Hands for a tabletop humanoid robot; they don't grip, but must look like hands and hook light things.
1. Each is fixed to the wrist servo. Origin on the wrist axis, midway between the servo's screw faces; the arm hangs toward -z, x is square to the palm, y along the axis, mm.
2. The servo fills x ±10, z 10 to -30. Its screw faces are at y ±19.25.
3. M2 threads as (x, z): one face (±7, -20) and (0, -27); the other (±7.5, -12) and (±7.5, -27).
4. The wrist's bracket turns about the axis, outside y ±25.7 and outside a radius of 23, to 90 degrees either side of straight up.
5. A load of 50 g hangs on the fingers, no more than 120 below the axis. In a fall the fingertips take 20 N square to the palm.
6. The palm faces the body on both arms, so the servo's faces swap sides.
7. 1,000 a year; one spare for both arms is preferred.

The hand is a channel of 1.2 mm 5052-H32, laser cut and bent. Its two sides clasp the servo with 0.2 mm a side, and its back carries on downward as the fingers. Each side has both hole patterns and ends in a thumb, so one hand fits either arm.

Three slots, 4 mm wide, part four fingers. They curl in two bends of 55 degrees, and reach 100 mm below the axis. The slots stop 4 mm short of the tips, so the fingers stay joined and can't be bent one by one.

The bends are this sharp so that the fingers are a hook while the hand hangs. With two bends of 30 degrees the last joint would still slope 30 degrees down to the tips, and a loop would slide off. With 55 the last joint rises by 20 degrees to the tips, which leave 5 mm below the thumbs for a loop.

The weakest section is where the sides end, 12.2 mm above the tips. There 24.5 mm of sheet width remains: 20 x 12.2/(24.5 x 1.2²/6) = 41.5 MPa in a fall, against a yield of 193. The 50 g load is trivial.

The fingers are bent first, with small ties left across the slots to keep them in line; the ties are drilled out afterwards. The six screw holes next to the back end only 0.4 to 0.9 mm from its bends, which would pull them oval, so they are cut at 1.5 mm and drilled to 2.4 after bending.

CAD program (FreeCAD, mm):

```python
"""Hand."""

import math
import FreeCAD as App
import Part
from FreeCAD import Vector

SHEET = 1.2  # the inside bend radius is one thickness
BEND = 2 * SHEET  # outside radius of a bend
M2_CLEAR = 2.4
FORK_PLAY = 0.4  # between a servo and the two cheeks that are screwed to it; it takes up the bends' scatter and the coat
PAD = 19.25  # from the middle of the case to each screw face
DRIVEN_HOLES = [(20, -7), (20, 7), (27, 0)]
IDLER_HOLES = [(12, -7.5), (12, 7.5), (27, -7.5), (27, 7.5)]
CHEEK_W = 20
CLASP = PAD + FORK_PLAY / 2 + SHEET
CHANNEL_BACK = 11.5  # from the servo's middle to the outside of the hand's back
CHANNEL_TOP = -9.5
HAND_SIDE = [(10.3, CHANNEL_TOP, 2), (10.3, -39, 8), (-7.5, -60, 12), (11.5, -87.7, 4.8), (3.3, -93.4, 4.8), (-5.5, -80, 1), (-9.1, -84.5, 0)]
HAND_NOTCH, HAND_CHEVRON = (17, -37), (13, -27.5, -46.5, 4.5)
HAND_HOLE_D, HAND_HOLE_Z = 13, -64
KNUCKLE_Z, FINGER_JOINT, FINGER_BEND = -94, 11.8, 55  # two such bends raise the last joint by 20 degrees, so a loop stays on
FINGER_SLOT_W, FINGER_PITCH, FINGER_ROOT, FINGER_BAR = 4, 12.3, -78, 4
THROUGH = 200


def both(points):
    """The points, and their mirror images about the first axis's zero in reverse order."""
    return [*points, *[(-p[0], *p[1:]) for p in reversed(points) if p[0]]]


def outline(corners):
    """A polygon of (u, v) or (u, v, corner radius)."""
    points = [Vector(*c[:2]) for c in corners]
    turns = []
    for corner, before, p, after in zip(corners, points[-1:] + points, points, points[1:] + points[:1]):
        if len(corner) > 2 and corner[2]:
            r = corner[2]
            a, b = (before - p).normalize(), (after - p).normalize()
            half = a.getAngle(b) / 2
            reach = r / math.tan(half)
            mid = p + (a + b).normalize() * (r / math.sin(half) - r)
            turns.append([p + a * reach, mid, p + b * reach])
        else:
            turns.append([p])
    edges = []
    for turn, following in zip(turns, turns[1:] + turns[:1]):
        if len(turn) == 3:
            edges.append(Part.Arc(*turn).toShape())
        edges.append(Part.LineSegment(turn[-1], following[0]).toShape())
    return Part.Face(Part.Wire(edges))


def bent(points, t=SHEET):
    """Section of a sheet whose outer skin follows the points, bent one way with an inside radius of t."""
    skin = [Vector(*p) for p in points]
    ways = [(b - a).normalize() for a, b in zip(skin, skin[1:])]
    inward = [Vector(0, 0, math.copysign(1, ways[0].cross(ways[1]).z)).cross(w) for w in ways]
    inner = [p + (a + b) * (t / (1 + a.dot(b))) for p, a, b in zip(skin, [inward[0], *inward], [*inward, inward[-1]])]
    radii = [0, *[t] * (len(skin) - 2), 0]
    return outline([*[(p.x, p.y, 2 * r) for p, r in zip(skin, radii)], *[(p.x, p.y, r) for p, r in zip(inner[::-1], radii)]])


def chevron(half, tips, point, stroke):
    return outline(both([(0, point - stroke), (half, tips - stroke), (half, tips), (0, point)]))


def hanging(points):
    """Holes of a servo that hangs from its output, as (across, z)."""
    return [(b, -a) for a, b in points]


def from_side(face, width, y=0):
    """A face drawn in (x, z), extruded to a width that is centred on y."""
    solid = face.extrude(Vector(0, 0, width)).rotated(Vector(), Vector(1, 0, 0), 90)
    return solid.translated(Vector(0, y + width / 2, 0))


def through_back(face):
    """A face drawn in (y, z), extruded through the sheet of the hand's back."""
    solid = face.extrude(Vector(0, 0, SHEET)).rotated(Vector(), Vector(1, 1, 1), 120)
    return solid.translated(Vector(back, 0, 0))


back, flange_end = -CHANNEL_BACK, HAND_SIDE[-1][1]
first, second = (Vector(math.sin(a), -math.cos(a)) for a in map(math.radians, (FINGER_BEND, 2 * FINGER_BEND)))
middle = Vector(back, KNUCKLE_Z) + first * FINGER_JOINT
tip, slot_end, across = middle + second * FINGER_JOINT, middle + second * (FINGER_JOINT - FINGER_BAR), Vector(-second.y, second.x)

hand = bent([(CHEEK_W, -CLASP), (back, -CLASP), (back, CLASP), (CHEEK_W, CLASP)]).extrude(Vector(0, 0, -THROUGH))

# a thumb on each side, so one hand serves both arms
side = outline([(back - 1, CHANNEL_TOP), *HAND_SIDE, (back - 1, flange_end)])
hand = hand.common(from_side(side, THROUGH))
hand = hand.cut([
    Part.makeCylinder(M2_CLEAR / 2, THROUGH, Vector(x, -THROUGH / 2, z), Vector(0, 1, 0))
    for x, z in hanging(DRIVEN_HOLES + IDLER_HOLES)
])

# fingers
fingers = bent([(back, flange_end), (back, KNUCKLE_Z), (middle.x, middle.y), (tip.x, tip.y)])
hand = hand.fuse(from_side(fingers, 2 * CLASP)).removeSplitter()
corners = [min(hand.Edges, key=lambda e: (e.CenterOfMass - Vector(tip.x, s * CLASP, tip.y)).Length) for s in (-1, 1)]
hand = hand.makeFillet(2, corners)

openings = [
    through_back(outline(both([(0, HAND_NOTCH[1]), (HAND_NOTCH[0], CHANNEL_TOP)]))),
    through_back(chevron(*HAND_CHEVRON)),
    Part.makeCylinder(HAND_HOLE_D / 2, SHEET, Vector(back, 0, HAND_HOLE_Z), Vector(1, 0, 0)),
]
for s in (-1, 1):  # the fingers widen again below the side bends
    openings.append(through_back(outline([(s * (CLASP - BEND), flange_end), (s * CLASP, flange_end), (s * CLASP, KNUCKLE_Z + BEND)])))
hand = hand.cut(openings)

ends = [slot_end - across * 10, slot_end + across * 3]
slot = outline([(back - 5, FINGER_ROOT), (back - 5, ends[0].y), *[(p.x, p.y) for p in ends], (0, FINGER_ROOT)])
hand = hand.cut([from_side(slot, FINGER_SLOT_W, k * FINGER_PITCH) for k in (-1, 0, 1)])

result = hand.removeSplitter()
Part.show(result)
```
